- Connects a 6 mm bore rubber hose to a torch union. Each torch has three: one for gas and two for cooling water.
- The fixed half of the union has a 60 degree inner cone, 9.5 mm wide at its mouth and narrowing to 5.5 mm.
- A loose M12 x 1 nut draws the tail in. Its end lip is 3 mm thick with an 8.3 mm hole, and its inside is 11 mm across.
- When tight, the lip's inner face stands 3.5 mm from the mouth of the cone.
- It must seal without a gasket and come apart many times.
- Load: water at 4 bar and a tug on the hose. Hose clamps are used.
- Free length for the hose: up to 35 mm beyond the lip's inner face.
- 600 a year.

Metal must seal on metal again and again, so the tail ends in its own 60 degree cone, from 9.5 down to 6.5 mm. Brass is soft enough to bed into the seat, stands water, and turns well from bar.

Behind the cone a 10.6 mm collar, 3 mm thick, fits inside the nut and takes the pull of its lip. It stays 0.5 mm from the union's end face, so the force goes into the cone and not into the collar.

An 8 mm neck passes the lip with room for the nut to turn. Then come four barbs, 5 mm apart, each rising from 7 to 8 mm. They slope toward the open end, so the hose slides on and catches when pulled. At 4 bar the push on an 8 mm tail is only 20 N, which barbs and clamp hold easily.

The 4.5 mm bore leaves a wall of 1 mm at the cone's nose and 1.25 mm between the barbs. The hose side is 27 mm long.

The model, in FreeCAD:

```python
"""Hose tail."""

import math

import FreeCAD as App
import Part
from FreeCAD import Vector

EDGE = 0.3
STUB_HEX = (14, 14.5)
STUB_THREAD = 12.5
SEAT_CONE = 9.5
UNION_NUT, UNION_LIP, UNION_GAP = (17, 16), 3, 3
TAIL_D, TAIL_BORE, TAIL_COLLAR, TAIL_L, BARBS, BARB_L = 8, 4.5, (10.6, 3), 27, 4, 5  # for 6 mm hose


def section(*corners):
    """Half section about Z through corners (diameter, z); a third number chamfers that corner."""
    points = []
    for before, corner, after in zip(corners[-1:] + corners[:-1], corners, corners[1:] + corners[:1]):
        a, here, b = (Vector(c[0] / 2, 0, c[1]) for c in (before, corner, after))
        points += [here + (other - here).normalize() * corner[2] for other in (a, b)] if corner[2:] else [here]
    return Part.Face(Part.makePolygon(points + points[:1]))


def cone_depth(wide, narrow):
    """Length of a 60 degree cone between two diameters."""
    return (wide - narrow) / 2 / math.tan(math.radians(30))


STUB_TOP = STUB_HEX[1] + STUB_THREAD
TAIL_Z = STUB_HEX[1] + UNION_GAP + UNION_NUT[1] - UNION_LIP

collar, t = TAIL_COLLAR
mouth = STUB_TOP - TAIL_Z
barbs = [corner for k in range(BARBS, 0, -1) for corner in ((TAIL_D - 1, TAIL_L - k * BARB_L - 1), (TAIL_D - 1, TAIL_L - k * BARB_L), (TAIL_D, TAIL_L - k * BARB_L), (TAIL_D, TAIL_L - k * BARB_L + 0.5))]
profile = section((TAIL_BORE, mouth - cone_depth(SEAT_CONE, 6.5)), (6.5, mouth - cone_depth(SEAT_CONE, 6.5)), (SEAT_CONE, mouth), (SEAT_CONE, -t), (collar, -t), (collar, 0, EDGE),
                  (TAIL_D, 0), (TAIL_D, UNION_LIP + 1), *barbs, (TAIL_D - 1, TAIL_L), (TAIL_BORE, TAIL_L))

result = profile.revolve(Vector(0, 0, 0), Vector(0, 0, 1), 360)
Part.show(result)
```
